- Front cover of a three-finger gripper; it also retains the side covers and the central tube.
- Datum: front face of the metal frame, Z 0, on the gripper axis. Fingers stand at 90, 210 and 330 degrees.
- Frame: M3 threads on a 40 mm circle at 30, 150 and 270 degrees. M3 threads for accessories lie on a 28 mm circle at the same angles and must stay usable. Three 6 mm holes on a 33 mm circle, at 55, 175 and 295 degrees, are open to the front.
- Central tube: 9.5 mm outside, 8.1 mm inside, flush with Z 0.
- Fingers: 8.6 mm wide; when shut, the inner face is 21.25 mm from the axis. A moving guard, 9.8 mm wide, rises to Z 0.6 beneath the palm.
- Side covers: 1 mm tabs on the frame beside each finger; outside radius 29.2 mm, top edge at Z -0.9. Their lips stand inside the palm's rim, up to Z 0.5, with an outside radius of 27.5 mm.
- Front panels: on flats of the frame, 24.8 mm from the axis at 30, 150 and 270 degrees; outside face 26.3 mm from the axis, top edge at Z -0.9. A gate stub, 3 mm wide and up to 0.7 mm thick and high, may stand on the inner side of that edge, 4 mm anticlockwise of its middle as seen from the front.
- Handling loads, and light accessories clamped over their threads; indoors; 1,000 a year.

The palm has to press on the frame, hold 1 mm tabs and clear a guard that rises 0.6 mm. Its underside therefore stands at Z 1, on local lands round the bore and screw holes. The guard passes with 0.4 mm to spare.

It is moulded in PC-ABS with a 2 mm skin. Three low-head M3 screws sit in 7 mm recesses, 0.7 mm below the surface. Three 3.3 mm holes leave the accessory threads open.

The 8 mm bore is smaller than the tube's outside, so the tube can't come out forward. A 13.3 mm mouth leads cables into it. Each finger notch is up to 11.6 mm wide below its bevelled edge, 0.9 mm clear of the guard on each side, and ends 21 mm from the axis, just behind the shut finger.

The moulding gate leaves a small pip, placed to stand free in one of the frame's 6 mm holes.

The part in CadQuery (millimetres):

```python
"""Palm. The front face of the frame, Z 0 of the datum, lies at Z 89 here; the axis, the angles and the way up are the same."""

import math
import cadquery as cq

FINGER_ANGLES = (90, 210, 330)
PAD_ANGLES = (30, 150, 270)
BORE_D = 8
BODY_R = 30
WALL = 1.6
SEAM = 0.1
DRAFT, SHUT_OFF = 0.6, 3  # of walls, and of faces where the mould's halves shut on each other
PALM_Z, PALM_T, PALM_BEVEL, PALM_EDGE_R, FLAT_EDGE_R, NOTCH_EDGE = 92, 2, 1.6, 1.6, 1.2, 0.4
HEAD_Z, HEAD_TAPER = 48.3, 1.15
PANEL_TOP = 88.2
FLAT_X, FLAT_Z = 26.6, 58.4
SLOT_HALF, SLOT_Z, NOTCH_X, SLOT_WALL_X = 5.5, 63.5, 21, 23.8
TROUGH_X, TROUGH_ANGLE = 27.2, 37
MOUTH_D, THROAT_D, MOUTH_DEPTH = 13.3, 10.2, 2
PALM_SCREW_R, PALM_HOLE_R, PALM_RECESS_D, PALM_HOLE_D = 20, 14, 7, 3.3
GATE_W, GATE_T, GATE_ROOM, GATE_PIP_D, PANEL_GATE_Y = 3, 0.7, 0.7, 1.6, 4
FRAME_TOP = 89
FRAME_FLAT = 24.8
FRAME_SCREW_R = 16.5
FRAME_SCREW_ANGLE = -35


def tan(degrees):
    return math.tan(math.radians(degrees))


def polar(radius, degrees):
    return radius * math.cos(math.radians(degrees)), radius * math.sin(math.radians(degrees))


FRAME_HOLES = [polar(FRAME_SCREW_R, a + FRAME_SCREW_ANGLE) for a in FINGER_ANGLES]
PALM_SCREWS = [polar(PALM_SCREW_R, a) for a in PAD_ANGLES]
PALM_HOLES = [polar(PALM_HOLE_R, a) for a in PAD_ANGLES]


def turned(*profile):
    """A body of revolution about Z from (radius, Z) corners."""
    return cq.Workplane("XZ").polyline(profile).close().revolve(360, (0, 0, 0), (0, 1, 0))


def prism(half, *corners):
    """A polygon of (X, Z) corners, extruded to both sides."""
    return cq.Workplane("XZ", origin=(0, half, 0)).polyline(corners).close().extrude(2 * half)


def round_about(shape, angles):
    return shape.newObject([shape.val().rotate((0, 0, 0), (0, 0, 1), a) for a in angles])


def head_r(z):
    return BODY_R - (z - HEAD_Z) * tan(HEAD_TAPER)


def head_cone(inset, z0, z1):
    cone = turned((0, z0), (head_r(z0) - inset, z0), (head_r(z1) - inset, z1), (0, z1))
    return cone.rotate((0, 0, 0), (0, 0, 1), 90)


def head_skin():
    """The head's outside above the panels: a slight cone with three flats."""
    front = FLAT_X - (PALM_Z - FLAT_Z) * tan(DRAFT)
    flat = (
        prism(20, (FLAT_X, FLAT_Z), (32, FLAT_Z), (32, PALM_Z + 1), (20, PALM_Z + 1), (20, PALM_Z), (front, PALM_Z))
        .edges(cq.selectors.NearestToPointSelector((front, 0, PALM_Z)))
        .fillet(FLAT_EDGE_R)
    )
    return (
        head_cone(0, PANEL_TOP, PALM_Z)
        .faces(">Z").edges().chamfer(PALM_BEVEL)
        .edges("%CIRCLE and (not <Z)").fillet(PALM_EDGE_R)
        .cut(round_about(flat, PAD_ANGLES))
    )


def head_room():
    """The room inside the palm's rim, less the walls round the finger slots."""
    seat = FRAME_FLAT + SEAM
    low, high = PANEL_TOP - 2, PANEL_TOP + 4
    well = (
        cq.Workplane("XY", origin=(BODY_R - 2, 0, SLOT_Z - WALL))
        .rect(12, 2 * (SLOT_HALF + WALL))
        .extrude(PALM_Z - SLOT_Z + WALL, taper=-DRAFT)
        .intersect(prism(20, (SLOT_WALL_X + 2 * tan(SHUT_OFF), low), (36, low), (36, high), (SLOT_WALL_X - 4 * tan(SHUT_OFF), high)))
    )
    rim = prism(20, (seat, low), (seat + 4.4, low), (seat + 4.4, PALM_Z), (seat, PALM_Z))
    return (
        head_cone(WALL, PANEL_TOP - 1, PALM_Z - PALM_T)
        .faces(">Z").edges().fillet(0.5)
        .cut(round_about(rim, PAD_ANGLES))
        .cut(round_about(well, FINGER_ANGLES))
    )


def finger_slot():
    """The slot on +X, and the shallow trough that bevels its edges."""
    slot = (
        cq.Workplane("XY", origin=(NOTCH_X + (PALM_Z - SLOT_Z) * tan(DRAFT) + 6, 0, SLOT_Z))
        .sketch().rect(12, 2 * SLOT_HALF).vertices().fillet(0.3).finalize()
        .extrude(PALM_Z - NOTCH_EDGE - SLOT_Z, taper=-DRAFT)
        .faces(">Z").wires().toPending()
        .extrude(2 * NOTCH_EDGE, taper=-40)
    )
    rise = tan(TROUGH_ANGLE)
    corners = [(TROUGH_X - rise, 1 - SLOT_HALF), (TROUGH_X + 5 * rise, -5 - SLOT_HALF),
               (TROUGH_X + 5 * rise, SLOT_HALF + 5), (TROUGH_X - rise, SLOT_HALF - 1)]
    outline = cq.Wire.makePolygon([cq.Vector(x, y, SLOT_Z) for x, y in corners], close=True)
    trough = cq.Solid.extrudeLinear(cq.Face.makeFromWires(outline), cq.Vector(-30 * tan(HEAD_TAPER), 0, 30))
    return slot, cq.Workplane(obj=trough)


def head_openings():
    """The finger slots, the bore's mouth, and the holes in the palm."""
    top, seat = PALM_Z + 1, FRAME_TOP + 1
    mouth = turned((0, top), (MOUTH_D / 2, top), (MOUTH_D / 2, PALM_Z), (THROAT_D / 2, PALM_Z - MOUTH_DEPTH), (BORE_D / 2, PALM_Z - MOUTH_DEPTH), (BORE_D / 2, FRAME_TOP - 1), (0, FRAME_TOP - 1))
    recess = turned((0, top), (PALM_RECESS_D / 2, top), (PALM_RECESS_D / 2, PALM_Z), (PALM_RECESS_D / 2 - 0.3, seat), (1.7, seat), (1.7, FRAME_TOP - 1), (0, FRAME_TOP - 1))
    hole = cq.Workplane("XY", origin=(0, 0, FRAME_TOP - 1)).circle(PALM_HOLE_D / 2).extrude(5)
    return [
        *(round_about(cut, FINGER_ANGLES) for cut in finger_slot()),
        mouth,
        *(recess.translate((x, y, 0)) for x, y in PALM_SCREWS),
        *(hole.translate((x, y, 0)) for x, y in PALM_HOLES),
    ]


def rim_reliefs():
    """Pockets inside the palm's rim, which clear the stubs of the front panels' gates."""
    relief = cq.Workplane("XY", origin=(FRAME_FLAT + SEAM, PANEL_GATE_Y, PANEL_TOP)).box(2 * (GATE_T + SEAM), GATE_W + 1, 2 * GATE_ROOM)
    return round_about(relief, PAD_ANGLES)


# lands that bear on the frame
land_t = PALM_Z - FRAME_TOP - 1
lands = (
    cq.Workplane("XY", origin=(0, 0, FRAME_TOP))
    .circle(MOUTH_D / 2 + 0.5).extrude(land_t)
    .pushPoints(PALM_SCREWS).circle(PALM_RECESS_D / 2 + 1).extrude(land_t)
    .pushPoints(PALM_HOLES).circle(PALM_HOLE_D / 2 + 1).extrude(land_t)
    .polarArray(SLOT_WALL_X - 0.5, FINGER_ANGLES[0], 360, 3).rect(3, 2 * (SLOT_HALF + WALL) + 0.2).extrude(land_t)
)

# the gate's pip, which stands free in an access hole of the frame
pip = (
    cq.Workplane("XY", origin=(*FRAME_HOLES[0], PANEL_TOP))
    .circle(GATE_PIP_D / 2)
    .extrude(PALM_Z - PALM_T - PANEL_TOP, taper=-SHUT_OFF)
)

palm = head_skin().cut(head_room()).union(lands).union(pip).cut(rim_reliefs())
for opening in head_openings():
    palm = palm.cut(opening)

result = palm
```
